A robot's electronics housing has a large opening in each side, for access to the computer. This piece closes one and is the most visible surface of the machine. Datum: the housing side's front lower corner; first number rearward, second up.

1. The side's outline runs (0, 0), (0, 128), (14, 144), (123, 144), (258, 60), (258, 0).
2. Six M3 standoffs rise 2 mm from it at (25, 128), (114, 128), (242, 43), (242, 10), (123, 10) and (14, 10).
3. A foam gasket, 11 mm wide and 3 mm thick, runs along the line of the standoffs. It must stay squeezed between them, to keep rain out.
4. Mechanics take the cover off with a hex key. Two antennas, 45 mm across, stand 5.5 mm out from the housing's side, centred 47 and 215 mm rearward; their tops are 46 mm up.
5. The same piece must fit the left and the right side.
6. 400 a year, in a dark high-gloss finish.

A flat sheet is enough, and being flat it serves both sides: turned over, it is its own mirror image. I cut it by laser from 2 mm 5052 aluminium. It is tumbled to take the sharpness off its edges, then powder coated in high gloss.

The outline follows the housing's, set in by 8 to 11 mm at front, top and back, so a border of the housing frames it. At the foot it is level with the housing. Corners have a 1 mm radius.

It lands on the standoffs, which squeeze the foam from 3 to 2 mm whatever the screw's torque. Between screws the foam pushes the sheet outward. The longest span, along the slope, is 154 mm, and I estimate that the sheet bows by up to 0.4 mm there, which leaves 0.6 mm of squeeze. A spray test should confirm it.

Six 3.4 mm holes take the M3 screws, with at least 6 mm from their centres to the edge.

The cover's outer face stands 4 mm from the housing, which leaves 1.5 mm to the antennas, so it can't be pulled straight off. With the screws out, the foam pushes it out by 1 mm and 0.5 mm is left. The mechanic then slides it up and forward, along the housing's slope, for about 90 mm, until its foot is above the antennas.

The model, in CadQuery:

```python
"""Side cover. Coated in high gloss.

x runs rearward and y up. The housing side's front lower corner lies at (-83, 1).
"""

import cadquery as cq

CLEAR = {2: 2.4, 3: 3.4, 4: 4.5, 5: 5.5, 6: 6.6, 8: 9}  # ISO 273 clearance holes
SHEET = 2
TRAY_Z = 292
COVER_OUTLINE = [(166, 293), (166, 346), (36, 427), (-65, 427), (-75, 417), (-75, 293)]
COVER_SCREWS = [(-58, 421), (31, 421), (159, 336), (159, 303), (40, 303), (-69, 303)]


def on_tray(corners):
    return [(y, z - TRAY_Z) for y, z in corners]


piece = (
    cq.Workplane("XY")
    .polyline(on_tray(COVER_OUTLINE))
    .close()
    .extrude(SHEET)
    .edges("|Z")
    .fillet(1)
    .faces(">Z")
    .workplane(origin=(0, 0, 0))
    .pushPoints(on_tray(COVER_SCREWS))
    .hole(CLEAR[3])
)

result = piece
```
